At a robot's elbow, one hollow piece joins the upper arm to the output of the elbow drive. There is no motor in it, only wire: 0.8 m of cable, coiled about 140 mm across, which winds and unwinds as the elbow bends.

The drive's hub bolts to the lower face, our datum. It has a 66 mm pilot 4 mm long, twelve M8 on a 90 circle that enter by 15, and two 8 mm dowels on the same circle. The cable passes through its centre.

The upper arm's axis is 86 mm above that face. Its flange meets you 94 mm from the drive's axis, with a 70 mm pilot, twelve M6 on 138 that enter by 10.5, and one 6 mm dowel.

On top goes a 180 mm cap with four M4 on 160, on a plane that rises by 15 degrees toward the upper arm, 152 mm up on the axis. A cable connector needs two M3 threads, 35 mm apart, on the floor inside.

Peak torque 800 N m; IP54; 300 a year; patterns are fine, dies aren't.

The cable coil sets the inside and the cap sets the outside: a barrel of 180 mm with a 6 mm wall is 168 mm wide inside. The end wall and the bosses of the cap screws narrow that to 150 mm about the axis, which leaves the 140 mm coil 5 mm all round.

Sand casting in A356 with one core suits a hollow piece with two openings at right angles. Machining is left to the two bolted faces, the cap's seam and the holes.

The floor is 24 mm thick. M8 holes for 15 mm of engagement, with run-out and point, take about 20 mm, so they stay blind. Their friction carries 12 x 22 kN x 0.12 x 0.045 m = 1,430 N m, against the 800 peak. A 44 mm hole in the centre passes the cable.

Toward the upper arm, the end wall is 17 mm, enough for blind M6 holes, and the branch behind it is 12 mm thick.

The connector's threads are beside the central hole, within reach through the open top. With the cap off, the arm's cable can be unplugged without opening the drive.

The part in CadQuery (millimetres):

```python
"""Elbow casting."""

import math
import cadquery as cq

PITCH = {3: 0.5, 4: 0.7, 6: 1, 8: 1.25}  # ISO metric coarse
TAP_DRILL = {3: 2.5, 4: 3.3, 6: 5, 8: 6.8}
PIN_PLAY = 0.1
LEAD_IN = 0.5
DOWEL_GRIP = 0.02
PORT_PIN, PORT_PIN_IN = 6, 6  # a dowel clocks each flange on its casting
GASKET_T = 1
PILOT_L = 4
OUTPUT_DOWELS = (0, 150)  # the hub's screws carry the torque by friction; two dowels between them let the hub go on one way only
MARK_D, MARK_DEEP, MARK_IN = 2, 1, 4  # a dimple on each side of a joint's gap: they meet where the axis is mastered
LINK_BASE = 1.5
LINK_LUG = 3.5
LINK_M = 3
LINK_SCREW = 6
LINK_W = 28
ELBOW_LINK_AT = (-58, 5)

# the medium joint
D, SKIRT_D, WALL, TOP = 180, 168, 6, 216
BRANCH_Z, BRANCH_D, FACE, END_WALL = 94, 152, 94, 17
SEAM, SLANT = 160, 15
CAP_PCD, CAP_M, CAP_GRIP, CAP_SCREW, BOSS_D = 160, 4, 8, 16, 16
BEARING_BORE, BEARING_W, HUB_WEB = 66, 20, 5
INNER_PCD, INNER_M, INNER_N, INNER_SCREW = 90, 8, 12, 40
DOWEL, DOWEL_IN = 8, 12
PORT_PCD, PORT_M, PORT_N, PORT_BORE, CABLE_HOLE = 138, 6, 12, 70, 44
ELBOW_SHORTER = 8
ELBOW_FLOOR = 24


def sin(degrees):
    return math.sin(math.radians(degrees))


def cos(degrees):
    return math.cos(math.radians(degrees))


def tan(degrees):
    return math.tan(math.radians(degrees))


def revolved(*points):
    """Revolves an outline of (radius, z) about z."""
    return cq.Workplane("XZ").polyline(points).close().revolve(360, (0, 0, 0), (0, 1, 0))


def thread_depth(m, engaged):
    return math.ceil(2 * (engaged + 1.5 * PITCH[m])) / 2


def tap(places, m, engaged, above=0.0):
    """Blind tapped holes for screws that go in by `engaged`: the thread, the tap drill's overrun and its point."""
    thread, core = thread_depth(m, engaged), TAP_DRILL[m] / 2
    floor = thread + math.ceil(3 * PITCH[m] + 0.2) / 2
    hole = revolved((0, above), (m / 2, above), (m / 2, -thread), (core, -thread), (core, -floor), (0, -floor - core / tan(70))).val()
    return places.eachpoint(lambda loc: hole.moved(loc), True)


def ream(places, d, depth):
    """Blind reamed holes, with the drill's overrun and its point."""
    core = d / 2 - 0.1
    hole = revolved((0, 0), (d / 2, 0), (d / 2, -depth), (core, -depth), (core, -depth - 1), (0, -depth - 1 - core / tan(70))).val()
    return places.eachpoint(lambda loc: hole.moved(loc), True)


def branch(x):
    """A plane across the housing's branch: z out of it, x toward the cap."""
    return cq.Workplane(cq.Plane(origin=(x, 0, BRANCH_Z - ELBOW_SHORTER), xDir=(0, 0, 1), normal=(1, 0, 0)))


def cap_holes():
    """Where the four cap screws pass through the seam."""
    places = []
    for angle in (45, 135, 225, 315):
        x, y = CAP_PCD / 2 * cos(angle), CAP_PCD / 2 * sin(angle)
        places.append((x, y, SEAM - ELBOW_SHORTER + x * tan(SLANT)))
    return places


def housing_skin():
    """Barrel and branch, solid."""
    r, skirt = D / 2, SKIRT_D / 2
    skirt_end = 1 + r - skirt
    # the slanted plane between housing and cap, high on the branch's side
    seam = cq.Plane(origin=(0, 0, SEAM - ELBOW_SHORTER), xDir=(cos(SLANT), 0, sin(SLANT)), normal=(-sin(SLANT), 0, cos(SLANT)))
    return (
        cq.Workplane("XY")
        .circle(r)
        .extrude(TOP)
        .union(branch(0).circle(BRANCH_D / 2).extrude(FACE))
        .edges("not (%CIRCLE or %LINE)")
        .fillet(2.99)  # a hair under 3, so that it ends clear of the skirt
        .cut(revolved((skirt, -1), (skirt, 1), (r, skirt_end), (D, skirt_end), (D, -1)))
        .cut(cq.Workplane(seam).rect(4 * D, 4 * D).extrude(2 * TOP))
    )


def housing_room():
    """The cored room: the barrel's inside and the pocket behind the branch's face, less the bosses of the cap screws."""
    floor, end = ELBOW_FLOOR, FACE - END_WALL
    room = (
        cq.Workplane("XY", origin=(0, 0, floor))
        .circle(D / 2 - WALL)
        .extrude(TOP)
        .union(branch(0).circle(BRANCH_D / 2 - WALL - 6).extrude(FACE))
        .cut(cq.Workplane("XY").box(D - end, 2 * D, 2 * TOP, centered=(False, True, False)).translate((end, 0, 0)))
        .cut(cq.Workplane("XY").box(2 * D, 2 * D, D + floor, centered=(True, True, False)).translate((0, 0, -D)))
        .faces("<Z or >X")
        .edges("not >Z")
        .fillet(2.5)
    )
    boss_pcd = D - BOSS_D + WALL / 2
    for x, y, z in cap_holes():
        boss = (
            cq.Workplane("XY", origin=(x * boss_pcd / CAP_PCD, y * boss_pcd / CAP_PCD, z - 1.2 * CAP_SCREW))
            .circle(BOSS_D / 2 - 1 + WALL / 4)
            .extrude(TOP)
        )
        room = room.cut(boss)
    return room


elbow = housing_skin().cut(housing_room())

# The face that a joint's output is screwed to: a pilot for its hub, the cable hole, the threads and the dowels' holes.
output = cq.Workplane(cq.Plane(origin=(0, 0, 0), xDir=(1, 0, 0), normal=(0, 0, -1)))
pilot, cable = (BEARING_BORE + PIN_PLAY) / 2, CABLE_HOLE / 2
elbow = (
    elbow
    .cut(revolved((0, 0), (pilot + LEAD_IN, 0), (pilot, LEAD_IN), (pilot, PILOT_L + 1), (cable, PILOT_L + 1), (cable, ELBOW_FLOOR + 1), (0, ELBOW_FLOOR + 1)))
    .cut(tap(output.polarArray(INNER_PCD / 2, 180 / INNER_N, 360, INNER_N), INNER_M, INNER_SCREW - BEARING_W - HUB_WEB))
    .cut(ream(output.pushPoints([(INNER_PCD / 2 * cos(a), INNER_PCD / 2 * sin(a)) for a in OUTPUT_DOWELS]), DOWEL - DOWEL_GRIP, DOWEL_IN))
)

# The face that an arm tube's flange is screwed to.
elbow = (
    elbow
    .cut(branch(FACE).circle(PORT_BORE / 2).extrude(-(END_WALL + 1)))
    .cut(tap(branch(FACE).polarArray(PORT_PCD / 2, 180 / PORT_N, 360, PORT_N), PORT_M, 10.5))
    .cut(ream(branch(FACE).pushPoints([(PORT_PCD / 2, 0)]), PORT_PIN - DOWEL_GRIP, PORT_PIN_IN))
)

elbow = elbow.cut(tap(cq.Workplane("XY").pushPoints(cap_holes()), CAP_M, CAP_SCREW - CAP_GRIP - GASKET_T, above=2))

# on the floor of the elbow casting
link_x, link_y = ELBOW_LINK_AT
link_screws = [(link_x + side * (LINK_W / 2 + LINK_LUG), link_y + LINK_LUG / 2) for side in (-1, 1)]
elbow = elbow.cut(tap(cq.Workplane("XY", origin=(0, 0, ELBOW_FLOOR)).pushPoints(link_screws), LINK_M, LINK_SCREW - LINK_BASE))

elbow = elbow.cut(cq.Workplane("ZX", origin=(0, D / 2, 3 * MARK_IN)).circle(MARK_D / 2).extrude(-MARK_DEEP))

result = elbow
```
